This is the part of a driverless tugger's bumper that touches things first. It slides straight back and trips the stop switches.

Measured in mm from the drive axle's middle, x rearward:
- It slides in two plastic eyes, 23 bore and open 22 high toward the deck, at y ±194 and from x -398 to -376.
- Stroke is 35 rearward. Fully pushed in, it must still lead the deck's fixed nose, which ends at x -478, and the deck's front corners at (-440, ±160).
- A guard plate above joins it to the return springs through two upright 10 mm bosses, welded in at (-502, ±70).
- A hit on one corner, up to y ±204, brings 210 N.
- It meets ankles and cartons, so it shows no sharp edge or open end.

40 a year, used indoors.

A round tube is smooth from every side and runs in the eyes without further machining. I take 20 x 1.5 S235.

The shape is one piece with three bends: straight legs at y ±194, corners of 90 radius through 78 degrees, and a shallow bow of 402 radius across the front. Straights of 40 between the bends give the bender's clamp a hold. The front stands at x -518, so after the full stroke it still leads the deck by 4 to 5 mm.

A corner hit acts up to 134 mm outside the nearer boss: 210 x 134 = 28 N m. Less the boss's hole, the tube's section modulus is about 345 mm³, so it sees 82 MPa.

The legs run 20 mm past the eyes at rest, and plugs close their ends. At full stroke the corner bends enter the eyes, through their open sides. Holes of 10.2 go through both walls for the bosses and are drilled in a jig after bending, so that they line up with the guard. The hoop is powder coated once the bosses are welded.

The part in OpenSCAD (millimetres):

```openscad
// Bumper hoop. x and y count from the drive axle's middle; z = 0 is the tube's middle, 80 above the axle's.

$fn = 96;
eps = 0.01;

SIDES = [-1, 1];  // left, right
HOOP_D = 20;
HOOP_WALL = 1.5;
HOOP_HALF = 194;
HOOP_END_X = -356;
HOOP_LEG = 47;
HOOP_R = 90;
HOOP_TURN = 78;
HOOP_FLANK = 40;  // a straight between the bends for the clamp
HOOP_SIN = sin(HOOP_TURN);
HOOP_COS = cos(HOOP_TURN);
HOOP_BOW_R = (HOOP_HALF - HOOP_R * (1 - HOOP_COS) - HOOP_FLANK * HOOP_SIN) / HOOP_COS;
HOOP_BOW_X = HOOP_END_X - HOOP_LEG - HOOP_FLANK * HOOP_COS + (HOOP_BOW_R - HOOP_R) * HOOP_SIN;  // centre of the bow
GUARD_SCREWS = [for (s = SIDES) [HOOP_BOW_X - sqrt(pow(HOOP_BOW_R, 2) - pow(70, 2)), s * 70]];
GUARD_BOSS_D = 10;

module bend(r, angle, d, facets) {
    rotate_extrude(angle = angle, $fn = facets)
        translate([r, 0])
            circle(d = d, $fn = 96);
}

// A round bar along the hoop's path; over lengthens its two ends.
module bar(d, over = 0) {
    // bow
    translate([HOOP_BOW_X, 0, 0])
        rotate(90 + HOOP_TURN)
            bend(HOOP_BOW_R, 180 - 2 * HOOP_TURN, d, 360);

    for (m = [0, 1])
        mirror([0, m, 0]) {
            // leg
            translate([HOOP_END_X - HOOP_LEG - eps, -HOOP_HALF, 0])
                rotate([0, 90, 0])
                    cylinder(d = d, h = HOOP_LEG + eps + over);

            // bend and flank
            translate([HOOP_END_X - HOOP_LEG, HOOP_R - HOOP_HALF, 0])
                rotate(270 - HOOP_TURN) {
                    bend(HOOP_R, HOOP_TURN, d, 180);
                    translate([HOOP_R, eps, 0])
                        rotate([90, 0, 0])
                            cylinder(d = d, h = HOOP_FLANK + 2 * eps);
                }
        }
}

module hoop() {
    difference() {
        bar(HOOP_D);
        bar(HOOP_D - 2 * HOOP_WALL, over = 1);
        for (p = GUARD_SCREWS)
            translate([p[0], p[1], -HOOP_D])
                cylinder(d = GUARD_BOSS_D + 0.2, h = 2 * HOOP_D);
    }
}

hoop();
```
